Two legs carry a heavy-lift drone, each between a socket at the hub and a tee on a long skid. Datum: the centre of the leg's top end; x outward, y along the skid, z up.

1. Top socket: vertical, 25.2 mm bore, takes the first 38 mm of the leg.
2. Skid axis: at x = 123, z = -378.5. The tee can be turned about the skid to any angle. Its socket is 25.2 mm in bore and 32 mm deep, and the leg ends 14.5 mm from the skid's axis.
3. Both joints are bonded, and each is secured by an M3 screw from the +y side, 18 mm from the top end and 12 mm from the foot.
4. In a hard landing 440 N acts upward on the skid, 190 mm along y from the tee.

We need 300 a year.

One bent tube does the job without a joint between hub and skid. The top must stay straight for 38 mm inside its socket, so the first 55 mm are straight. A single bend of 100 mm radius, four times the diameter, turns the leg 22° outward. A straight run of 294 mm then ends at the tee. Since the tee turns on the skid, the foot needs no second bend.

The load lies 123 mm out and 190 mm along, so the moment at the socket's mouth is 440 N × 226 mm, or about 100 N m. A 25 × 2 mm tube has a section modulus of 770 mm³ and sees 130 MPa. 6061-T6 yields at about 240 MPa.

The tube must be bent in the T4 temper and aged to T6 afterwards. The bend stretches its outer wall by 12.5 mm in 100, or 12.5%, and T6 breaks at about 10%. Left in T4 the leg would be too weak, for that yields at about 110 MPa.

The two 3.1 mm holes go through the +y wall only. They lie inside the sockets, where the sleeve and the bond share the load.

The part in build123d (millimetres):

```python
"""Leg. Runs down from the origin, and bends out toward +x."""

import math
from build123d import *

HUB_Z = 430  # height of the hub's middle above the ground
TUBE_D = 25
PLATE_T = 3
PLATE_GAP = 34
DECK = PLATE_GAP / 2 + PLATE_T  # from the hub's middle down to its underside; the leg's top lies LEG_START lower
KEY_AT = 20
KEY_HOLE = 3.1
GEAR_WALL = 2
LEG_START = 4
LEG_SOCKET = 38
LEG_TOP, LEG_BEND_R, LEG_SPLAY = 55, 100, 22
SKID_PAD = (55, 100)
TEE_STOP = 14.5
TEE_SOCKET = 32
LEG_KNEE = (LEG_BEND_R * (1 - math.cos(math.radians(LEG_SPLAY))), -LEG_TOP - LEG_BEND_R * math.sin(math.radians(LEG_SPLAY)))  # where the bend ends, out and up from the leg's top
LEG_SHIN = (HUB_Z - DECK - LEG_START + LEG_KNEE[1] - SKID_PAD[0] / 2) / math.cos(math.radians(LEG_SPLAY)) - TEE_STOP
UP = (Align.CENTER, Align.CENTER, Align.MIN)
SHIN = Pos(LEG_KNEE[0], 0, LEG_KNEE[1]) * Rot(0, -LEG_SPLAY, 0)
LEG_KEYS = (LEG_SOCKET - KEY_AT, TEE_SOCKET - KEY_AT)  # from the top and from the foot

with BuildPart() as leg:
    with BuildLine() as path:
        Line((0, 0, 0), (0, 0, -LEG_TOP))
        TangentArc((0, 0, -LEG_TOP), SHIN.position, tangent=(0, 0, -1))
        Line(SHIN.position, (SHIN * Pos(0, 0, -LEG_SHIN)).position)
    with BuildSketch():
        Circle(TUBE_D / 2)
        Circle(TUBE_D / 2 - GEAR_WALL, mode=Mode.SUBTRACT)
    sweep(path=path.line)
    with Locations(Pos(0, 0, -LEG_KEYS[0]), SHIN * Pos(0, 0, LEG_KEYS[1] - LEG_SHIN)):
        Cylinder(KEY_HOLE / 2, TUBE_D, rotation=(-90, 0, 0), align=UP, mode=Mode.SUBTRACT)

result = leg.part
```
